A stacker's two forks lie over its support legs when lowered. This part is the fork's long body.

Datum: carriage face y = 0, floor z = 0, fork centre x = 0.

- Pallet opening: 100 mm high; the fork may be 200 mm wide and reach y = 1,300.
- Leg below: 130 mm wide with its cheeks, top at z = 78.
- Load rollers, 70 mm wide and 84 mm in diameter, at y = 720 and 830, centred at z = 42; their rocker tilts by 3°.
- Two stiffening bars, 15 x 40 mm and 1,150 mm long, are welded inside, one beside each flank of the leg.
- A solid tip, 60 mm long, is welded to the far end; side plates stiffen the first 200 mm.
- Load: 7.35 kN spread over 1,200 mm.

Forks scrape on pallets and floors. 800 a year.

The fork must cover the leg yet stay thin on top, so it is an inverted channel bent from one 5 mm sheet of S355. It is 185 mm wide, 58 mm deep and 1,240 mm long, with its top at z = 88. That leaves 5 mm over the leg and 12 mm in the pallet opening. Inside, 175 mm less two bars leaves 7.5 mm each side of the leg's cheeks.

The bars lift the section modulus to about 25 cm³. Where the side plates end, the moment is 3.1 kN m, so the steel sees about 120 MPa.

The load rollers reach z = 84, above the sheet's underside at 83, and higher when the rocker tilts. A window, 105 x 180 mm with R6 corners, lets them through.

Laser cutting and two bends suit 800 a year with no special tool. The 10 mm inside bend radius gives rounded upper edges that slide along a pallet.

The model, in FreeCAD:

```python
"""Fork. Here z = 0 is its top face, 88 mm above the floor when lowered; x and y are as in the brief."""

import FreeCAD as App
import Part
from FreeCAD import Vector

FORK_W = 185
FORK_L = 1300
FORK_H = 58
FORK_T = 5
FORK_R = 10
NOSE_L = 60
WINDOW_Y, WINDOW = 790, (105, 180)


def block(x, y, z, r=0):
    """A block between the given pairs of coordinates; r rounds its upright edges."""
    box = Part.makeBox(x[1] - x[0], y[1] - y[0], z[1] - z[0], Vector(x[0], y[0], z[0]))
    if not r:
        return box
    middle = (z[0] + z[1]) / 2
    return box.makeFillet(r, [e for e in box.Edges if abs(e.CenterOfMass.z - middle) < 1e-6])


def arched(width, top, r):
    """A block as long as the fork, up to the given top; r rounds its two long top edges."""
    box = block((-width / 2, width / 2), (0, FORK_L - NOSE_L), (-FORK_H, top))
    edges = [e for e in box.Edges
             if abs(e.CenterOfMass.z - top) < 1e-6 and abs(abs(e.CenterOfMass.x) - width / 2) < 1e-6]
    return box.makeFillet(r, edges)


# FORK_R is the inside radius of the bends
fork = arched(FORK_W, 0, FORK_R + FORK_T).cut(arched(FORK_W - 2 * FORK_T, -FORK_T, FORK_R))
fork = fork.cut(block((-WINDOW[0] / 2, WINDOW[0] / 2), (WINDOW_Y - WINDOW[1] / 2, WINDOW_Y + WINDOW[1] / 2), (-FORK_T, 0), r=6))

result = fork
Part.show(result)
```
